- Each robot needs two, so 800 a year.
- It carries a short 17 mm cross shaft through the side wall of a wrist housing, between a mitre gear in grease and a belt pulley in a dry room.
- Distances are from the wrist's mid-plane, outward.
- Shaft parts: two 17 x 35 x 10 bearings, inner rings at 56 to 66 and 82 to 92 mm; a 22 mm sleeve between them, for a 22 x 30 x 7 seal. All are clamped together by the shaft's end screw. The pulley begins at 92 mm.
- Wall: bore 96 mm; flange seat at 83.5 mm in a 120 mm recess; four M5 threads on a 108 mm circle.
- The gear's mesh must be adjustable by ±0.2 mm along the shaft.
- Peak loads on one of the two: 450 N at the gear, 38 mm out; 640 N of belt pull plus pretension at 103 mm. On the other, whose gear is smaller and sits deeper: 480 N at the gear, 17 mm out; 320 N of belt pull plus pretension at 103 mm.

A removable bearing unit lets shaft, gear and seal be built on the bench. It is all round, so I turn it from 6061 bar and drill four holes.

The flange is 119 mm across and 8 mm thick. Its seat is drawn at 84 mm, which leaves 0.5 mm for a shim of 0.3 to 0.7 mm; changing the shim moves the gear and sets the mesh. With the nominal shim the outer face is flush at 92 mm.

The two bearing seats sit at the ends of the bore, for the widest spread between gear and pulley. The inner rings are clamped through the sleeve, so the outer seat is cut 0.2 mm deeper than its bearing. Without that play the clamp could squeeze the pair.

The seal has its own 30 mm step behind the inner bearing. An O-ring on the 96 mm pilot closes the other path for grease. A 50 mm nose leaves 7.5 mm of metal round the inner bearing.

The part in build123d (millimetres):

```python
"""Cartridge."""

from math import cos, radians, sin
from types import SimpleNamespace as Size
from typing import NamedTuple
from build123d import *

class Holes(NamedTuple):
    """A pattern of holes that go down from a face. With tap, d is the thread, and fine its pitch if not coarse; sink is a counterbore (diameter, depth)."""

    face: Plane
    spots: list
    d: float
    depth: float
    tap: bool = False
    sink: tuple = None
    through: bool = False
    fine: float = 0

    @property
    def pitch(self):
        return self.fine or PITCH[self.d]


def polar(r, angle):
    return r * cos(radians(angle)), r * sin(radians(angle))


def ring(pcd, count, start=0):
    return [polar(pcd / 2, start + 360 * k / count) for k in range(count)]


def top(z, x=0, y=0):
    return Plane((x, y, z), (1, 0, 0), (0, 0, 1))


LEAD = 0.6
PLAY = 0.04
SLIDE = 0.02
PITCH = {3: 0.5, 4: 0.7, 5: 0.8, 6: 1, 8: 1.25, 10: 1.5, 12: 1.75, 16: 2, 20: 2.5}
CLEAR = {3: 3.4, 4: 4.5, 5: 5.5, 6: 6.6, 8: 9, 10: 11, 12: 13.5}
BEARING = {"6003": (17, 35, 10), "6005": (25, 47, 12), "6007": (35, 62, 14), "6802": (15, 24, 5), "6811": (55, 72, 9), "6824": (120, 150, 16),
           "6907": (35, 55, 10), "6909": (45, 68, 12), "6910": (50, 72, 12)}  # all sealed on both sides and greased for life
CROSS_SEAL = (22, 30, 7)
SIDE = 92
CARTRIDGE = Size(nose=56, pilot=96, flange=119, seat=84, step=72, bolts=ring(108, 4, 45))  # nose, step and seat: from the middle


def shape(points, plane=Plane.XY):
    """A sketch through points (u, v); a third number rounds that corner."""
    with BuildSketch(plane) as sketch:
        Polygon(*[p[:2] for p in points], align=None)
        for u, v, r in (p for p in points if len(p) > 2):
            fillet(sketch.vertices().sort_by_distance((u, v))[0], r)
    return sketch.sketch.face()


def spin(points, plane=Plane.XY, mode=Mode.ADD):
    """Revolves a half section (r, z) about the plane's normal."""
    revolve(shape(points, Plane(plane.origin, plane.x_dir, -plane.y_dir)), Axis(plane.origin, plane.z_dir), mode=mode)


def contour(steps, bore=(), lead=LEAD):
    """The half section of a turned piece from steps (diameter, from, to): its outside and its inside, both upward, with a lead-in on each outer corner."""

    def side(steps, way):
        points = []
        for k, (d, z0, z1) in enumerate(steps):
            for z, inward, other in ((z0, 1, steps[k - 1] if k else None), (z1, -1, steps[k + 1] if k + 1 < len(steps) else None)):
                c = min(lead, way * (d - other[0]) / 4) if other else lead
                corner = [(d / 2 - way * c, z), (d / 2, z + inward * c)] if c >= 0.25 and d > (way < 0) * CLEAR[12] else [(d / 2, z)]
                points += corner[::inward]
        return [p for k, p in enumerate(points) if not k or p != points[k - 1]]

    return side(steps, 1), side(bore or [(0, steps[0][1], steps[-1][2])], -1)


def turn(steps, bore=(), lead=LEAD, mode=Mode.ADD):
    outside, inside = contour(steps, bore, lead)
    spin(outside + inside[::-1], mode=mode)


def core_depth(holes):
    """How deep a tapped hole is drilled."""
    return holes.depth + (0 if holes.through else 3 * holes.pitch)


def drill(*patterns):
    for h in patterns:
        over = 3  # a mouth in a rough face
        points = [(0, over), (h.sink[0] / 2, over + 20), (h.sink[0] / 2, -h.sink[1]), (h.d / 2, -h.sink[1])] if h.sink else [(0, over), (h.d / 2, over)]
        points[0] = (0, points[1][1])
        end = h.depth + over * h.through
        points += [(h.d / 2, -end)]
        if h.tap and not h.through:
            points += [((h.d - h.pitch) / 2, -end), ((h.d - h.pitch) / 2, -core_depth(h))]
        tool = Solid.revolve(shape(points + [(0, points[-1][1])], Plane.XZ), 360, Axis.Z)
        with Locations(*[h.face.location * Pos(*spot) for spot in h.spots]):
            add(tool, mode=Mode.SUBTRACT)


def pilot_groove(seal, z):
    """The groove round a pilot for an O-ring (bore, cord), a quarter shallower than the cord: its floor's diameter and its two sides."""
    return seal[0] + seal[1] / 2, z - seal[1] * 0.675, z + seal[1] * 0.675


PILOT_SEAL = (92, 2)
CROSS_SEAL_FLOOR = 75
END_PLAY = 0.2  # under the outer 6003, so that the clamped pair is not squeezed; the mitre gear's thrust seats the inner one
OUTER_SEAT_FLOOR = SIDE - BEARING["6003"][2] - END_PLAY
CARTRIDGE_BODY = Size(steps=[(50, CARTRIDGE.nose, CARTRIDGE.step), (CARTRIDGE.pilot - PLAY, CARTRIDGE.step, CARTRIDGE.seat), (CARTRIDGE.flange, CARTRIDGE.seat, SIDE)],
                      bore=[(35 + SLIDE, CARTRIDGE.nose, CARTRIDGE.nose + 10), (CROSS_SEAL[1], CARTRIDGE.nose + 10, CROSS_SEAL_FLOOR), (27, CROSS_SEAL_FLOOR, OUTER_SEAT_FLOOR), (35 + SLIDE, OUTER_SEAT_FLOOR, SIDE)],
                      holes=Holes(top(SIDE), CARTRIDGE.bolts, CLEAR[5], SIDE - CARTRIDGE.seat, through=True), seal=(PILOT_SEAL, CARTRIDGE.seat - 6))
s = CARTRIDGE_BODY

with BuildPart() as piece:
    turn(s.steps, s.bore)
    d, *sides = pilot_groove(*s.seal)
    turn([(d + 8, *sides)], [(d, *sides)], 0, Mode.SUBTRACT)
    drill(s.holes)

result = piece.part
```
